In the train that turns a toy robot's body, this wheel takes the drive from a small pinion and passes it down to the output pinion on its own axis.

z = 0 is the shoulder of the output pinion, up positive. Above the shoulder stands that pinion's driving end: 5.4 mm round with two flats 4.0 mm apart, 2.6 mm long. A 2 mm steel rod runs up through it and turns with it. A fixed bearing boss, 8.6 mm across, ends at z -0.1.

The driving pinion has 14 teeth, module 0.5, shift +0.2, on an axis 11.5 mm away, from z 3.2 to 7.8. It makes 16 turns to 7 of yours. Another gear runs loose on the same rod from z 7.2 upward.

Peak torque on this wheel is 53 N mm at about 100 rpm, in both directions, greased. Volume: 50,000 a year.

The ratio gives 14 x 16/7 = 32 teeth. The pinion's shift of +0.2 is taken off this wheel, which keeps the centres at 0.5 x (14 + 32)/2 = 11.5 mm.

The tooth force is 53/8 = 6.6 N. A face 3.2 mm wide brings the bending stress to about 6.6/(3.2 x 0.5 x 0.35) = 12 MPa, comfortable for acetal, which also runs well against another gear with little grease.

The teeth lie at z 3.5 to 6.7, within the pinion's length, so a 7.8 mm hub reaches down from them to the shoulder. Its end has a pocket with flats 4.1 mm apart that takes the output pinion's key. The torque goes through those flats, not through the rod's press fit; the 1.98 mm bore only keeps the wheel on the rod and true.

A small boss ends at z 7.1, 0.1 mm below the loose gear. A ring-shaped recess 1.6 mm deep thins the web, so that the moulding cools evenly and stays round.

CAD program (CadQuery, mm):

```python
"""Blue gear."""

import math
import cadquery as cq

PIN_DRAFT = 0.6
ROD_D = 2.0
ROD_PRESS = 0.02
MODULE = 0.5
BLUE_TEETH = 32
MID_SHIFT = 0.2
HUB_D = 4.4
JOURNAL_D = 5.6
KEY_W = 4.0
KEY_L = 2.6
BLUE_HUB_L = 3.5
BLUE_T = 3.2


def polar(r, angle):
    return r * math.cos(math.radians(angle)), r * math.sin(math.radians(angle))


def lean(height, draft):
    return abs(height) * math.tan(math.radians(draft))


def turned(profile):
    """A profile of corners (radius, height) revolved about Z."""
    return cq.Workplane("XZ").polyline(profile).close().revolve(360, (0, 0), (0, 1))


def pin(d, z0, z1, draft=PIN_DRAFT):
    """A pin or boss of diameter d at z0 that narrows by its draft toward z1."""
    return turned([(0, z0), (d / 2, z0), (d / 2 - lean(z1 - z0, draft), z1), (0, z1)])


def teeth(module, count, shift, z0, z1, thin=0.06, tip=1.0, root=1.15):
    """A spur gear of 20 degrees with a tooth on +x; thin comes off each tooth, tip and root are in modules from the shifted pitch circle."""
    pitch, angle = module * count / 2, math.radians(20)
    base, top, low = pitch * math.cos(angle), pitch + module * (shift + tip), pitch + module * (shift - root)
    middle = (base + top) / 2

    def involute(a):
        return math.tan(a) - a

    def half(r):
        thickness = module * (math.pi / 2 + 2 * shift * math.tan(angle)) - thin
        return math.degrees(thickness / (2 * pitch) + involute(angle) - involute(math.acos(min(base / r, 1))))

    def at(r, side, k):
        return polar(r, 360 * k / count + side * half(r))

    profile = cq.Workplane("XY", origin=(0, 0, z0)).moveTo(*at(low, -1, 0))
    for k in range(count):
        if k:
            profile = profile.lineTo(*at(low, -1, k))
        profile = (
            profile.lineTo(*at(base, -1, k))
            .threePointArc(at(middle, -1, k), at(top, -1, k))
            .lineTo(*at(top, 1, k))
            .threePointArc(at(middle, 1, k), at(base, 1, k))
            .lineTo(*at(low, 1, k))
        )
    return profile.close().extrude(z1 - z0)


def key(length, grow=0.0):
    """The output pinion's end with two flats."""
    flats = cq.Workplane("XY").box(8, KEY_W + grow, length, centered=(True, True, False))
    return cq.Workplane("XY").circle((JOURNAL_D - 0.2 + grow) / 2).extrude(length).intersect(flats)


top = BLUE_HUB_L + BLUE_T
groove = turned([(2.4, top), (5.9, top), (5.85, top - 1.6), (2.45, top - 1.6)])
bore = cq.Workplane("XY").circle((ROD_D - ROD_PRESS) / 2).extrude(top + 0.4)

result = (
    pin(7.8, BLUE_HUB_L, 0)
    .union(teeth(MODULE, BLUE_TEETH, -MID_SHIFT, BLUE_HUB_L, top))
    .cut(groove)
    .union(pin(HUB_D, top, top + 0.4))
    .cut(bore)
    .cut(key(KEY_L + 0.1, 0.1))
)
```
